The pivots of a grill's lid are M6 screws driven from outside into hollow sheet-metal bodies, where no spanner reaches. This part is the thread behind the wall.

- The wall has a hole for the M6 pivot screw and, 21.5 mm from it, one for an M4 screw. Both screws come from outside.
- At two of the four places the M6 reaches only 6 mm past the face this part lies on, at the other two 11 mm. The M4 reaches 4.5 mm everywhere.
- The M6 carries up to 735 N of steady spring force, and is tightened hard against a solid bush.
- The part must not turn or drop while a pivot screw is out.
- One shape serves left and right.
- Four per grill: 4,000 a year.

A loose nut would spin and fall into the body as soon as its screw came out. A plate with two threads solves both problems: the M4 holds it to the wall and stops it from turning when the M6 is tightened.

It is stainless 304, 8 mm thick. The shorter pivot screw then has 6 mm of thread, one full diameter, and stays inside the plate; the longer one passes right through. The M4 has 4.5 mm.

The outline is a slot 15 mm wide and 36.5 mm long, with its round ends centred on the threads. That leaves 4.5 mm of metal round the M6 and 5.5 mm round the M4. It is the same from both faces, so there is no left or right.

I have it laser cut, then drilled and tapped in a jig that keeps the 21.5 mm.

CAD program (FreeCAD, mm):

```python
"""Nut plate."""

import FreeCAD as App
import Part
from FreeCAD import Vector

NUT_PLATE_SPAN, NUT_PLATE_W, NUT_PLATE_T = 21.5, 15, 8  # one behind each pivot, tapped M6 and M4

r = NUT_PLATE_W / 2
outline = Part.Wire([
    Part.LineSegment(Vector(0, -r, 0), Vector(NUT_PLATE_SPAN, -r, 0)).toShape(),
    Part.Arc(
        Vector(NUT_PLATE_SPAN, -r, 0),
        Vector(NUT_PLATE_SPAN + r, 0, 0),
        Vector(NUT_PLATE_SPAN, r, 0),
    ).toShape(),
    Part.LineSegment(Vector(NUT_PLATE_SPAN, r, 0), Vector(0, r, 0)).toShape(),
    Part.Arc(Vector(0, r, 0), Vector(-r, 0, 0), Vector(0, -r, 0)).toShape(),
])
plate = Part.Face(outline).extrude(Vector(0, 0, NUT_PLATE_T))

# tapped M6 and M4
m6_hole = Part.makeCylinder(6 / 2, NUT_PLATE_T)
m4_hole = Part.makeCylinder(4 / 2, NUT_PLATE_T, Vector(NUT_PLATE_SPAN, 0, 0))
result = plate.cut(m6_hole).cut(m4_hole)

Part.show(result)
```
